The floor rails of a gantry machine stand on bought levelling feet. This bracket joins a foot to the side of the rail.

1. The rail is a box tube, 70 to 270 mm above the floor, with its side flat from 94 to 246 mm.
2. The foot's M24 stud stands 72 mm out from that side and ends 120 mm above the floor. Its pad is 140 mm across and 20 mm high at the stud, with a nut 21.5 mm high above and below the bracket.
3. Two M12 anchors with socket heads pass through the pad, 50 mm either side of the stud along the rail. They are drilled and driven from above with the bracket in place.
4. Worst load on one foot, with the gantry braking: 15 kN, upright.
5. Nothing may reach more than 160 mm from the rail's side.
6. 1,440 a year, in a dusty hall.

One laser-cut blank of 10 mm S235, folded into a channel 190 mm wide, gives a floor for the stud and two cheeks to weld to the rail. The cheeks are 165 mm high at the rail and slope to 80 mm at the tip, 125 mm out. Only 121 mm of each meets the rail's flat side. There they see 15 kN x 72 mm over 49 cm³, about 22 MPa.

The floor works harder. If the cheeks, 170 mm apart, hold its ends fast, it bends with 15 kN x 170 / 8 = 319 N m. Beside the 26 mm stud hole that is about 190 MPa. But the cheeks are welded along one edge only, and give: ends free to turn would double this to about 390 MPa, and S235 yields at 235. The truth lies between, so 10 mm has little in reserve at best, may take a set, and needs a load test before any bracket is welded to a rail.

The floor's underside sits 50 mm above the ground. With the lower nut under it, 8.5 mm remain for lowering the rail. Two 25 mm holes let drill and anchors through. They lie 10 mm from the bends, so they are drilled after folding, when the bend can no longer distort them.

The model, in CadQuery:

```python
"""Foot bracket. Its underside lies on z = 0, 50 above the ground, and the rail's side on y = 0."""

import cadquery as cq


def paired(*values):
    return sorted({sign * v for v in values for sign in (-1, 1)})


def grid(xs, ys):
    return [(x, y) for x in xs for y in ys]


CLEAR = {3: 3.4, 4: 4.5, 5: 5.5, 6: 6.6, 8: 9, 10: 11, 12: 13.5, 16: 17.5, 24: 26}  # ISO 273
RAIL_BOX_W = 300
FOOT_V = 222
BRACKET_W, BRACKET_T, BRACKET_REACH, BRACKET_Z = 190, 10, 125, (50, 215)
RAIL_FOOT = (24, 140, 20, 120)
ANCHOR_X = paired(50)
ANCHOR_ACCESS = 25


def bend_radius(t):
    return t if t < 6 else 1.25 * t


def channel(width, height, t, length):
    """A sheet folded into an upright channel that runs along y."""
    radius = bend_radius(t)
    inside = (
        cq.Workplane("XY", origin=(0, 0, t))
        .box(width - 2 * t, length, height - t, centered=(True, False, False))
        .edges("|Y and <Z")
        .fillet(radius)
    )
    return (
        cq.Workplane("XY")
        .box(width, length, height, centered=(True, False, False))
        .edges("|Y and <Z")
        .fillet(radius + t)
        .cut(inside)
    )


def make_foot_bracket():
    height = BRACKET_Z[1] - BRACKET_Z[0]
    slope = (
        cq.Workplane("YZ")
        .polyline([(30, height), (BRACKET_REACH, 80), (BRACKET_REACH, height)])
        .close()
        .extrude(BRACKET_W, both=True)
    )
    return (
        channel(BRACKET_W, height, BRACKET_T, BRACKET_REACH)
        .cut(slope)
        .copyWorkplane(cq.Workplane("XY", origin=(0, 0, BRACKET_T)))
        .pushPoints([(0, FOOT_V - RAIL_BOX_W / 2)])
        .hole(CLEAR[RAIL_FOOT[0]], BRACKET_T)
        .pushPoints(grid(ANCHOR_X, [FOOT_V - RAIL_BOX_W / 2]))
        .hole(ANCHOR_ACCESS, BRACKET_T)
    )


result = make_foot_bracket()
```
